The fixed half of a hip exoskeleton's left drive holds the motor and passes up to 32 N m to the frame's arm. Datum: the hip axis at the seam with the turning half, z outward, x along the arm, y up. The arm is an oval tube, 30.4 x 10.4 mm inside, with its mouth at x 56 and its centre at y 7.5, z 4.5; four M4 screws come from the wearer's side at x 50 and 69, y -1.5 and 16.5, through a 3 mm belt bracket that lies on neck and arm; only the pair at x 69 passes through the arm. Inside sit a stator of 44 mm bore (z 5.8 to 12.8), a 69.6 mm rotor on two 8 x 16 x 5 bearings from z 5.4, and a gear case with an 80.8 mm pilot that ends at z 1.5, and six M2.5 screws at radius 37.9, the first at 42°. A 72 mm circuit board lies at z 17 on three M2 screws at radius 16, the first at 72°, under a snap-on cap. Leads come through the arm, and silicone potted round them in the neck seals their way. The motor's own leads rise to the board at 132°, 192° and 252°, and the output encoder's come from the gear case at 72°; the right housing is the mirror image round the same gear case, so both have a second window for these, at -48°. The turning half has a lug 37 mm wide, which stands up to z 3.4 beside the rim and comes to the neck's upper edge when the thigh is raised 110°. Splashproof; 30,000 a year.

It is a thin shell with many seats, so I die-cast it in A380 and turn only what must run true: the gear case's pilot, the stator's seat, the bearing bore and the cap's groove. That groove is an undercut of 0.4 mm, which a straight-pull die could not release.

A 1.5 mm floor parts motor from board. The stator's seat and the bearing boss hang from it, and six posts at the rim take the gear case. Gearing reacts nearly all the torque there: 32 / (6 x 0.0379) = about 140 N a screw.

The rim flares into a neck, and a spigot of 30.1 x 10.1 mm reaches 30 mm into the arm. Its flat lies on the tube's flat, so the screws pull metal onto metal. Neck and spigot are cored round the screw bosses, which saves mass and gives the leads their way in. Windows in the floor let them up to the board.

The part in build123d (millimetres):

```python
"""Left motor housing."""

from functools import cache
from math import acos, asin, cos, pi, sin, tan
from build123d import *

FRAME_OFFSET = 7.5
OVAL_T, OVAL_W, OVAL_CROWN, OVAL_R = 14, 34, 60, 4.5
ARM_WALL = 1.8
SLIDE_PLAY = 0.15
DRIVE_R = 42.5
SEAM = 0.25
RIM_SEAM = -38
ARM_Z, NECK_END, SPIGOT_END = 4.5, 56, 86  # the spigot is only screwed in the arm, so that the drive comes off
HIP_FORWARD = 110
ARM_SCREWS = [(x, y) for x in (50, 69) for y in (-9, 9)]
HOUSING_PARTING, FLOOR_Z, FLOOR_TOP = 3, 14.9, 16.4
CORE_TURN = 12  # the board and the gear case face the wires in the neck
CASE_R = 40.4
CASE_TOP = 1.5
CASE_SCREW_R = 37.9
SNAP_R, SNAP_LIP_R, SNAP_Z = 38.6, 39, 18
STATOR_BORE = 44
STACK_Z = 5.8
STACK = 7
ROTOR_BEARING = (8, 16, 5)
ROTOR_BEARING_Z = 5.4
GLUE_GAP = 0.02
DRIVER_Z = 17
DRIVER_SCREW_R = 16
LEAD_R = 33.5
PHASES = (120, 180, 240)
ENCODER_TURN = 60
STOCK = 0.3  # on the castings' machined faces
LUG_W = 37
LUG_COVER_TOP = 3.4


def around(r, count, start=0, z=0):
    return [Rot(0, 0, start + 360 * k / count) * Pos(r, 0, z) for k in range(count)]


FLIP = Rot(180, 0, 0)
CORE = Rot(0, 0, CORE_TURN)
LOW = (Align.CENTER, Align.CENTER, Align.MIN)


def corner_arcs(corners, closed=True):
    """For each corner (x, y, radius) of a polygon: where its arc starts, its middle and where it ends."""
    spots, arcs = [Vector(*c[:2]) for c in corners], []
    for k, (c, p) in enumerate(zip(corners, spots)):
        if len(c) < 3 or not c[2] or not closed and k in (0, len(corners) - 1):
            arcs.append((p, p, p))
            continue
        back, on = (spots[k - 1] - p).normalized(), (spots[(k + 1) % len(spots)] - p).normalized()
        half = acos(back.dot(on)) / 2
        arcs.append((p + back * (c[2] / tan(half)), p + (back + on).normalized() * (c[2] / sin(half) - c[2]), p + on * (c[2] / tan(half))))
    return arcs


def outline_edges(corners, closed=True):
    arcs, edges = corner_arcs(corners, closed), []
    for k, (start, middle, end) in enumerate(arcs):
        if (end - start).length > 1e-6:
            edges.append(Edge.make_three_point_arc(start, middle, end))
        if (closed or k < len(arcs) - 1) and (arcs[(k + 1) % len(arcs)][0] - end).length > 1e-6:
            edges.append(Edge.make_line(end, arcs[(k + 1) % len(arcs)][0]))
    return edges


def outline(corners, plane=Plane.XY):
    """A polygon with rounded corners, facing the way its plane faces."""
    face = Face(Wire(outline_edges(corners)))
    return plane * (face if face.normal_at().Z > 0 else -face)


def oblong(x0, x1, y0, y1, r=0, plane=Plane.XY):
    return outline([(x0, y0, r), (x1, y0, r), (x1, y1, r), (x0, y1, r)], plane)


def half_section(*corners):
    """Radius and height of a round piece, to revolve about z."""
    return outline(corners, Plane.XZ)


def ring_section(bore, outside, z0, z1):
    return half_section((bore / 2, z0), (outside / 2, z0), (outside / 2, z1), (bore / 2, z1))


def oval(grow=0, plane=Plane.XY, low=0, high=0, rise=0):
    """The tube's section, flat toward the wearer and crowned outside; low, high and rise flare it."""
    r, half, mid = OVAL_R + grow, (OVAL_W + low + high) / 2 - OVAL_R, (high - low) / 2
    lean = asin(half / (OVAL_CROWN - OVAL_R))
    inner, outer = OVAL_R - OVAL_T / 2, OVAL_T / 2 + rise - OVAL_CROWN + (OVAL_CROWN - OVAL_R) * cos(lean)
    at = lambda x, side, angle: Vector(x + r * cos(angle), mid + side * (half + r * sin(angle)))
    edges = [Edge.make_three_point_arc(at(outer, -1, lean), (OVAL_T / 2 + rise + grow, mid), at(outer, 1, lean)),
             Edge.make_three_point_arc(*(at(outer, 1, a) for a in (lean, 1, pi / 2))), Edge.make_line(at(outer, 1, pi / 2), at(inner, 1, pi / 2)),
             Edge.make_three_point_arc(*(at(inner, 1, a) for a in (pi / 2, 2, pi))), Edge.make_line(at(inner, 1, pi), at(inner, -1, pi)),
             Edge.make_three_point_arc(*(at(inner, -1, a) for a in (pi, 2, pi / 2))), Edge.make_line(at(inner, -1, pi / 2), at(outer, -1, pi / 2)),
             Edge.make_three_point_arc(*(at(outer, -1, a) for a in (pi / 2, 1, lean)))]
    return plane * Face(Wire(edges))


NECK = [(NECK_END, 0, 0, 0), (49, 0.3, 0.2, 0.3), (42, 2, 0.8, 1.5), (35, 8, 3.2, 3), (28, 15, 6, 3.6)]  # x, flare below, above and outward
CASE_SCREWS = [CORE * p for p in around(CASE_SCREW_R, 6, 30)]
DRIVER_SCREWS = around(DRIVER_SCREW_R, 3, 60)
POCKET_TOP = 7.1
HOUSING_BORE = [(CASE_R - 0.3, -5), (CASE_R - 0.3, SEAM), (CASE_R - 0.7, FLOOR_Z, 1)]


def across_neck(x):
    return Plane((x, FRAME_OFFSET, ARM_Z), x_dir=(0, 0, 1), z_dir=(1, 0, 0))


def neck_pocket():
    """Cores the neck and the spigot from the inner side, round four screw bosses, and leads the wires up to the board."""
    floor, (near, far) = Plane((0, FRAME_OFFSET, ARM_Z - OVAL_T / 2 - 0.5)), (ARM_SCREWS[0][0], ARM_SCREWS[-1][0])
    with BuildPart() as pocket:
        extrude(oblong(33, SPIGOT_END + 3, -5.2, 5.2, plane=floor), amount=20, taper=1.5)
        extrude(outline([(SPIGOT_END + 9, -4), (SPIGOT_END + 9, POCKET_TOP), (51, POCKET_TOP), (42, 11), (38, FLOOR_Z - 0.2), (32, FLOOR_Z - 0.2), (32, -4)], Plane.XZ), amount=30, both=True, mode=Mode.INTERSECT)
        for x0, x1 in ((34, near - 4.2), (near + 4.2, far - 4.2), (far + 4.2, SPIGOT_END + 3)):
            extrude(oblong(x0, x1, -11.8, 11.8, 1.5, floor), amount=POCKET_TOP - floor.origin.Z, taper=3)
    return pocket.part


def neck_relief():
    """Under the neck's upper edge, where the lug stands when the thigh is fully raised."""
    with BuildPart() as relief:
        extrude(oblong(-60, 0, 0, FRAME_OFFSET + LUG_W / 2 + 0.6, plane=Plane(Rot(0, 0, -HIP_FORWARD) * Pos(0, 0, -5))), amount=5 + LUG_COVER_TOP + 0.5, taper=1)
        revolve(half_section((0, -6), (DRIVE_R, -6), (DRIVE_R + 0.2, 5), (0, 5)), Axis.Z, mode=Mode.SUBTRACT)
    return relief.part


def housing_windows():
    """Ways through the floor for the harness, for the motor's leads, and for the output encoder's with their plug on; the gear case of each drive uses one of those two."""
    floor = Plane(CORE).offset(FLOOR_Z - 0.3)
    with BuildPart() as windows:
        for angle, half, inner in ((0, 7.5, LEAD_R - 3), *[(side * ENCODER_TURN, 3.5, LEAD_R - 2) for side in (-1, 1)], *[(angle, 2.2, LEAD_R - 5) for angle in PHASES]):
            extrude(oblong(inner, LEAD_R + 3.1, -half, half, 2, Plane(floor.location * Rot(0, 0, angle))), amount=2.5)
        for angle, half in ((0, 11), (-ENCODER_TURN, 5), (ENCODER_TURN, 5)):  # the floor slopes up to the window, so that the leads pass well over the rotor
            revolve(half_section((LEAD_R, FLOOR_Z - 1), (CASE_R - 1.2, FLOOR_Z - 1), (CASE_R - 1.2, FLOOR_Z - 0.2), (LEAD_R + 3.5, FLOOR_Z + 0.75), (LEAD_R, FLOOR_Z + 0.75)).rotate(Axis.Z, CORE_TURN + angle - half), Axis.Z, 2 * half)
    return windows.part


@cache
def housing_casting():
    boss_r, seat_r, hub_r, lip_z = ROTOR_BEARING[1] / 2 + 2, ROTOR_BEARING[1] / 2 - 0.3, STATOR_BORE / 2, ROTOR_BEARING_Z + 2 * ROTOR_BEARING[2]
    with BuildPart() as housing:
        revolve(half_section((0, SEAM), (DRIVE_R - 0.1, SEAM), (DRIVE_R, HOUSING_PARTING), (DRIVE_R - 0.3, FLOOR_TOP, 1.5), (SNAP_LIP_R + 0.05, FLOOR_TOP), (SNAP_LIP_R, SNAP_Z + 0.4),
                             (SNAP_LIP_R - 0.5, SNAP_Z + 0.9), (SNAP_R - 1.1, SNAP_Z + 0.9), (SNAP_R - 1.2, FLOOR_TOP), (0, FLOOR_TOP)), Axis.Z)
        with BuildPart():  # the neck flares into the ring, and clears the turning half
            loft([oval(0, across_neck(x), high, low, rise) for x, low, high, rise in NECK])
            revolve(ring_section(0, 2 * DRIVE_R + 1.6, -5, SEAM), Axis.Z, mode=Mode.SUBTRACT)
        extrude(Pos(0, 0, 0.05 - SLIDE_PLAY) * oval(-ARM_WALL - SLIDE_PLAY, across_neck(NECK_END)), amount=SPIGOT_END - NECK_END)  # its flat lies on the tube's
        add(neck_relief(), mode=Mode.SUBTRACT)
        revolve(half_section((0, -5), *HOUSING_BORE, (0, FLOOR_Z)), Axis.Z, mode=Mode.SUBTRACT)
        add(neck_pocket(), mode=Mode.SUBTRACT)
        revolve(half_section((hub_r - 1.6, STACK_Z), (hub_r + STOCK, STACK_Z), (hub_r + 0.5, STACK_Z + STACK - STOCK), (hub_r + 1.3, STACK_Z + STACK - STOCK), (hub_r + 1.4, FLOOR_Z), (hub_r - 1.9, FLOOR_Z)), Axis.Z)  # the stator's seat
        revolve(half_section((0, ROTOR_BEARING_Z), (boss_r, ROTOR_BEARING_Z), (boss_r + 0.3, FLOOR_Z), (0, FLOOR_Z)), Axis.Z)
        for place in DRIVER_SCREWS:
            extrude(oblong(boss_r - DRIVER_SCREW_R, hub_r - 1 - DRIVER_SCREW_R, -0.9, 0.9, plane=Plane(CORE * Rot(0, 0, 60) * place * Pos(0, 0, FLOOR_Z) * FLIP)), amount=6, taper=1.5)
            with Locations(CORE * place * Pos(0, 0, FLOOR_Z - 2)):
                Cone(2.3, 2.4, 2, align=LOW)
            with Locations(CORE * place * Pos(0, 0, FLOOR_TOP)):
                Cone(2.5, 2.4, DRIVER_Z - FLOOR_TOP, align=LOW)
        for place in CASE_SCREWS:
            extrude(outline([(-2.6, -2.7, 2.5), (3.2, -2.7), (3.2, 2.7), (-2.6, 2.7, 2.5)], Plane(place * Pos(0, 0, FLOOR_Z) * FLIP)), amount=FLOOR_Z - CASE_TOP + 0.3, taper=1)
        revolve(half_section((0, ROTOR_BEARING_Z), (seat_r + 0.7, ROTOR_BEARING_Z), (seat_r, ROTOR_BEARING_Z + 0.7), (seat_r - 0.2, lip_z - STOCK), (seat_r - 0.8, lip_z - STOCK), (seat_r - 0.8, FLOOR_TOP), (0, FLOOR_TOP)), Axis.Z, mode=Mode.SUBTRACT)
        add(housing_windows(), mode=Mode.SUBTRACT)
        with Locations(Rot(0, 0, RIM_SEAM) * Pos(DRIVE_R + 0.1, 0) * Rot(0, -1.2, 0)):  # a hairline across the rim
            Box(0.8, 0.8, 2 * FLOOR_TOP, rotation=(0, 0, 45), mode=Mode.SUBTRACT)
    return housing.part


def tapped(place, d, core, thread, drilled):
    """A blind tapped hole along the place's z, with its drill's point."""
    with BuildPart() as hole:
        revolve(half_section((0, -1), (d / 2, -1), (d / 2, thread), (core / 2, thread), (core / 2, drilled), (0, drilled + 0.18 * core)), Axis.Z)
    return hole.part.moved(place)


ARM_TAP, CASE_TAP = 8.2, 5.2


@cache
def make_left_motor_housing():
    with BuildPart() as housing:
        add(housing_casting())
        revolve(ring_section(2 * CASE_R - 20, 2 * CASE_R, -1, CASE_TOP), Axis.Z, mode=Mode.SUBTRACT)  # pilot of the gear case
        revolve(ring_section(STATOR_BORE - 0.04, STATOR_BORE + 10, STACK_Z - 1, STACK_Z + STACK), Axis.Z, mode=Mode.SUBTRACT)
        revolve(ring_section(0, ROTOR_BEARING[1] + GLUE_GAP, ROTOR_BEARING_Z, ROTOR_BEARING_Z + 2 * ROTOR_BEARING[2]), Axis.Z, mode=Mode.SUBTRACT)
        revolve(ring_section(2 * SNAP_R, 2 * SNAP_R + 4, FLOOR_TOP, SNAP_Z), Axis.Z, mode=Mode.SUBTRACT)  # the cap snaps in here
        add([tapped(p * Pos(0, 0, CASE_TOP), 2.5, 2.05, CASE_TAP, CASE_TAP + 1) for p in CASE_SCREWS], mode=Mode.SUBTRACT)
        add([tapped(Pos(x, FRAME_OFFSET + y, ARM_Z - OVAL_T / 2), 4, 3.3, ARM_TAP, ARM_TAP + 1.2) for x, y in ARM_SCREWS], mode=Mode.SUBTRACT)
        with Locations(*[CORE * p * Pos(0, 0, FLOOR_Z) for p in DRIVER_SCREWS]):
            Cylinder(2 / 2, 6, mode=Mode.SUBTRACT)
    return housing.part


result = make_left_motor_housing()
```
